This housing joins a robot joint's gear to its motor. Zero is the face against the gear's fixed rim; plus is rearward.
- Rim: 126.98 spigot, 6 deep. Its flexing cup fills 98 to 126.5 across, down to 12, and must stay free.
- M5 screws, twelve at 30° on 135, enter 10 mm and carry 762 N m. A 3 × 10 pin stands on 137 at 15°, 4 deep.
- Shaft seal, 63 outside, −5 to 0.
- Two ball bearings, 65 outside, 1.5 to 15.5.
- Stator 115 across, 21 to 46, 8.8 N m; its winding, within 104, starts at 16.5.
- Rear shield: 114.98 spigot, 47 to 54.5, with eight radial M2.5 threads at 50.5, from 10°, and a radial 3 mm pin at 52, 270°.
- Rear shell, 121 outside: its 119 H7 skirt starts at 46.8 and is centred here.
- Room: 145 across.

Yearly need: 500.

Twelve M5 threads carry the joint's whole reaction, with only 1.5 mm between them and the rim's bore. I choose 7075-T6, turned, milled, drilled and anodised. The flange is 18 thick and threaded right through.

The cup and the winding almost touch, so the piece folds round both. A recess 13 deep, between a 72 hub and the 127 bore, takes the cup with 1 mm to spare behind it and 0.25 mm round it. The winding's room starts at 15.5, which leaves a web of 2.5 mm. The hub holds seal and bearings mostly inside the cup, where they cost little length.

The stator sits in a 115.02 bore against a shoulder at 21, with a 3 mm wall outside. The same bore runs on to the rear and centres the shield. There the outside steps down to a neck of 118.93, which centres the shell with 0.07 play. The neck has countersunk holes for the radial screws, and an open slot 3.1 wide for the pin. Eight M3 holes stand round the body.

The part in build123d (millimetres):

```python
"""Motor housing.

Names that end in _Z are stations, measured rearward from the joint's output face; the brief's zero is station 50.
The solid's own z runs rearward from the hub's front face, so the brief's zero lies at z = 5.5.
Angles run clockwise as seen from the front.
"""

from collections import namedtuple
from build123d import *

Pattern = namedtuple("Pattern", "circle count start")
Thread = namedtuple("Thread", "d pitch core clear")
Bearing = namedtuple("Bearing", "bore outside width")
Seal = namedtuple("Seal", "bore outside width")
M2_5 = Thread(2.5, 0.45, 2.05, 2.9)
M3, M5 = Thread(3, 0.5, 2.5, 3.4), Thread(5, 0.8, 4.2, 5.5)
H7 = 0.02  # sliding seats of bought parts
SHELL_PLAY = 0.07  # H7/e7 at the thin shells
LEAD_IN, EDGE = 0.5, 0.3
FLANGE_D = 145
BODY_D = 121
MOTOR_Z = 50
BAND_END_Z = 68
MOTOR_END_Z = 96.5
FLANGE_HOLES = Pattern(135, 12, 0)
SINK_M2_5 = 5.5
MAIN = Bearing(50, 65, 7)
FRONT_PAIR_Z = 51.5
FRONT_PAIR_END_Z = FRONT_PAIR_Z + 2 * MAIN.width
HUB_D = 72
LIP_D = 61
LIP_T = 1.5
SHAFT_SEAL, SHAFT_SEAL_END_Z = Seal(55, 63, 5), FRONT_PAIR_Z - LIP_T
BRIM_PILOT_D = 127
DOWEL_PRESS = 2.98
DOWEL_SLIP = 3.1
DOWEL_DEPTH = 5
FLANGE_DOWEL = Pattern(137, 1, 15)
DIAPHRAGM_END_Z = 62
STATOR_D = 115
STACK_Z = 71
FRONT_HUB_Z, WALL_Z, WINDING_ROOM_D = SHAFT_SEAL_END_Z - SHAFT_SEAL.width - LEAD_IN, DIAPHRAGM_END_Z + 1, 105.2
SIDE_HOLES, SIDE_HOLE_Z = Pattern(BODY_D, 8, 22.5), 80
NECK_D, NECK_END_Z, NECK_HEAD_SUNK = 119, 104.5, 0.15
NECK_SCREWS, NECK_SCREW_Z, NECK_SINK = Pattern(NECK_D, 8, 10), (MOTOR_END_Z + NECK_END_Z) / 2, SINK_M2_5 + 2 * NECK_HEAD_SUNK
NECK_PIN = Pattern(STATOR_D, 1, 270)
NECK_SLOT_Z = 100
MOTOR_HOUSING_SECTION = [
    (SHAFT_SEAL.outside, FRONT_HUB_Z, LEAD_IN), (HUB_D, FRONT_HUB_Z, LEAD_IN), (HUB_D, MOTOR_Z), (FLANGE_D, MOTOR_Z, EDGE),
    (FLANGE_D, BAND_END_Z, LEAD_IN), (BODY_D, BAND_END_Z), (BODY_D, MOTOR_END_Z, EDGE), (NECK_D - SHELL_PLAY, MOTOR_END_Z),
    (NECK_D - SHELL_PLAY, NECK_END_Z, EDGE), (STATOR_D + H7, NECK_END_Z, LEAD_IN), (STATOR_D + H7, STACK_Z), (WINDING_ROOM_D, STACK_Z),
    (WINDING_ROOM_D, FRONT_PAIR_END_Z), (MAIN.outside + H7, FRONT_PAIR_END_Z, LEAD_IN), (MAIN.outside + H7, FRONT_PAIR_Z),
    (LIP_D, FRONT_PAIR_Z), (LIP_D, SHAFT_SEAL_END_Z), (SHAFT_SEAL.outside, SHAFT_SEAL_END_Z)]
REARWARD = (Align.CENTER, Align.CENTER, Align.MIN)
HEAD_OUTWARD = Rot(0, 90, 0)


def corners(section):
    """A half section as (radius, z from its front face), with its chamfers drawn."""
    front = min(point[1] for point in section)
    plain = [Vector(point[0] / 2, point[1] - front) for point in section]
    points = []
    for k, here in enumerate(plain):
        if len(section[k]) == 2:
            points.append(here)
        else:
            points += [here + (other - here).normalized() * section[k][2] for other in (plain[k - 1], plain[(k + 1) % len(plain)])]
    return [(point.X, point.Y) for point in points]


def half_section(section):
    with BuildSketch(Plane.XZ) as half:
        with BuildLine():
            Polyline(*corners(section), close=True)
        make_face()
    return half.sketch


def around(pattern):
    return PolarLocations(pattern.circle / 2, pattern.count, pattern.start)


def ring(bore, outside, z, length, mode=Mode.ADD):
    with BuildSketch(Plane.XY.offset(z)) as face:
        Circle(outside / 2)
        Circle(bore / 2, mode=Mode.SUBTRACT)
    extrude(face.sketch, length, mode=mode)


def drill(pattern, d, z, depth, way=REARWARD):
    with Locations((0, 0, z)), around(pattern):
        Cylinder(d / 2, depth, align=way, mode=Mode.SUBTRACT)


def from_outside(pattern, z):
    """Places for radial holes, which begin on the pattern's circle."""
    return Locations(*[Pos(0, 0, z) * spot * HEAD_OUTWARD for spot in around(pattern).local_locations])


def circles(piece, d, z):
    return [edge for edge in piece.edges().filter_by(GeomType.CIRCLE) if abs(edge.radius - d / 2) + abs(edge.arc_center.Z - z) < 1e-4]


face = MOTOR_Z - FRONT_HUB_Z
with BuildPart() as housing:
    revolve(half_section(MOTOR_HOUSING_SECTION), Axis.Z)
    ring(HUB_D, BRIM_PILOT_D, face, WALL_Z - MOTOR_Z, Mode.SUBTRACT)
    chamfer(circles(housing, BRIM_PILOT_D, face), LEAD_IN)
    drill(FLANGE_HOLES, M5.d, face, BAND_END_Z - MOTOR_Z)
    drill(FLANGE_DOWEL, DOWEL_PRESS, face, DOWEL_DEPTH)
    with from_outside(SIDE_HOLES, SIDE_HOLE_Z - FRONT_HUB_Z):
        Hole(M3.d / 2, BODY_D - STATOR_D)
    with from_outside(NECK_SCREWS, NECK_SCREW_Z - FRONT_HUB_Z):
        CounterSinkHole(M2_5.clear / 2, NECK_SINK / 2, NECK_D - STATOR_D, counter_sink_angle=90)
    with BuildSketch(Plane.XY.offset(NECK_SLOT_Z - FRONT_HUB_Z)):
        with around(NECK_PIN):
            Rectangle(BODY_D - STATOR_D, DOWEL_SLIP)
    extrude(amount=NECK_END_Z - NECK_SLOT_Z, mode=Mode.SUBTRACT)

result = housing.part
```
